- In an unvented RF bay, ferrites and coils lose heat to the air. This partition holds a fan that circulates it between amplifier and filter, and a cover switch.
- Datum: the cold plate's face, midway between two M3 threads at x = ±76; y points to the filter.
- The amplifier board ends at y = −24, the filter board starts at y = 10. The cover lies 45.5 mm from the plate, the side walls at x = ±96.2. Cover lips take 1.8 mm of each side over the last 15.5 mm.
- Fan: 40 x 40 x 10 mm, 16 g, M3 holes 32 mm apart, at x = 0.
- Switch: body 28 x 16 x 10.3 mm, 7 g, two M3 holes 22.2 x 10.3 mm apart, at x = 56. The cover must press its lever to 4 mm above the body.
- Two RF wires cross at x = 32, 18 mm up, in a grommet for a 14 mm hole.
- Transport shock 5 g. Build 600 a year.

A fan in a shut bay only stirs air if the air has a way back. I make the partition 168 mm wide, which leaves about 12 mm to each side wall. The two gaps total some 1,050 mm², more than the fan's 35 mm opening at 962 mm². At 44 mm high, it stops 1.5 mm short of the cover.

It is one piece of 1.52 mm 5052 sheet, laser cut and bent, with no dedicated tools for 600 a year. Two feet, 30 mm wide, fold towards the filter and end 4 mm before its board. Between them the edge stays 0.5 mm off the plate, so only the feet bear.

With its own 28 g and some 10 g of screws and nuts it carries 61 g, or 3 N at 5 g. Acting 24 mm up, that bends the feet at their screw holes with 72 / (53 × 1.52² / 6) = 3.5 MPa.

The switch's centre sits 45.5 − 4 − 8 = 33.5 mm up, so that the closed cover presses the lever correctly. Fan and switch screw into six pressed-in M3 nuts, as the sheet would hold only three threads.

The part in build123d (millimetres):

```python
"""Baffle. Stands between amplifier and filter and carries fan and cover switch; the air comes back round its ends.
Here y = 0 is the sheet's face on the amplifier side, so the datum midway between the two M3 threads lies at y = 10."""

from build123d import *

def grid(at, dx, dy):
    return sorted({(at[0] + i * dx / 2, at[1] + j * dy / 2) for i in (-1, 1) for j in (-1, 1)})


SHEET, SHEET_R = 1.52, 1.6
M3_CLEAR = 3.4
M3_CLINCH = 4.2
PLATE_Z = 47
BAFFLE_W, BAFFLE_H, BAFFLE_Y, BAFFLE_FOOT, BAFFLE_SCREW = 168, 44, 236, (30, 16), (76, 10)
FAN = 40
FAN_HOLES = 32
FAN_UP = 22.5
GROMMET, GROMMET_HOLE = (32, 18), 14
BOTTOM_SWITCH, BOTTOM_SWITCH_X, SWITCH_HOLES = (28, 16, 10.3), 56, [(-11.1, 5.15), (11.1, -5.15)]
LEVER_UP = 4  # the lever of a cover switch as the cover presses it, 1 past its click
BAFFLE_SCREWS = grid((0, BAFFLE_Y + BAFFLE_SCREW[1]), 2 * BAFFLE_SCREW[0], 0)
BOTTOM_SWITCH_UP = PLATE_Z - SHEET - LEVER_UP - BOTTOM_SWITCH[1] / 2


def flange(t, r, leg, width):
    """A bend and its leg: the sheet lies on z = 0 toward -x, the leg's outside is x = 0."""
    with BuildPart() as part:
        with BuildSketch(Plane.XZ):
            with Locations((-r - t, r + t)):
                Circle(r + t)
                Circle(r, mode=Mode.SUBTRACT)
                Rectangle(r + t, r + t, align=(Align.MIN, Align.MAX), mode=Mode.INTERSECT)
            with Locations((0, r + t)):
                Rectangle(t, leg - r - t, align=(Align.MAX, Align.MIN))
        extrude(amount=width / 2, both=True)
    return part.part


bend, (foot_w, foot_l) = SHEET + SHEET_R, BAFFLE_FOOT
with BuildPart() as baffle:
    with BuildSketch(Plane.XZ) as face:
        with Locations((0, bend)):
            Rectangle(BAFFLE_W, BAFFLE_H - bend, align=(Align.CENTER, Align.MIN))
            Rectangle(BAFFLE_W - 2 * foot_w - 4, bend - 0.5, align=(Align.CENTER, Align.MAX))
        fillet(face.vertices().group_by(Axis.Y)[-1], 3)
        with Locations((0, FAN_UP)):
            Circle(FAN / 2 - 2.5, mode=Mode.SUBTRACT)
            with GridLocations(FAN_HOLES, FAN_HOLES, 2, 2):
                Circle(M3_CLINCH / 2, mode=Mode.SUBTRACT)
        with Locations((BOTTOM_SWITCH_X, BOTTOM_SWITCH_UP)), Locations(*SWITCH_HOLES):
            Circle(M3_CLINCH / 2, mode=Mode.SUBTRACT)
        with Locations(GROMMET):
            Circle(GROMMET_HOLE / 2, mode=Mode.SUBTRACT)
    extrude(amount=-SHEET)
    for side in (-1, 1):
        add(Plane((side * (BAFFLE_W - foot_w) / 2, 0, 0), (0, 0, -1), (0, 1, 0)) * flange(SHEET, SHEET_R, foot_l, foot_w))
    with Locations(*[(x, y - BAFFLE_Y) for x, y in BAFFLE_SCREWS]):
        Hole(M3_CLEAR / 2 + 0.1)

result = baffle.part
```
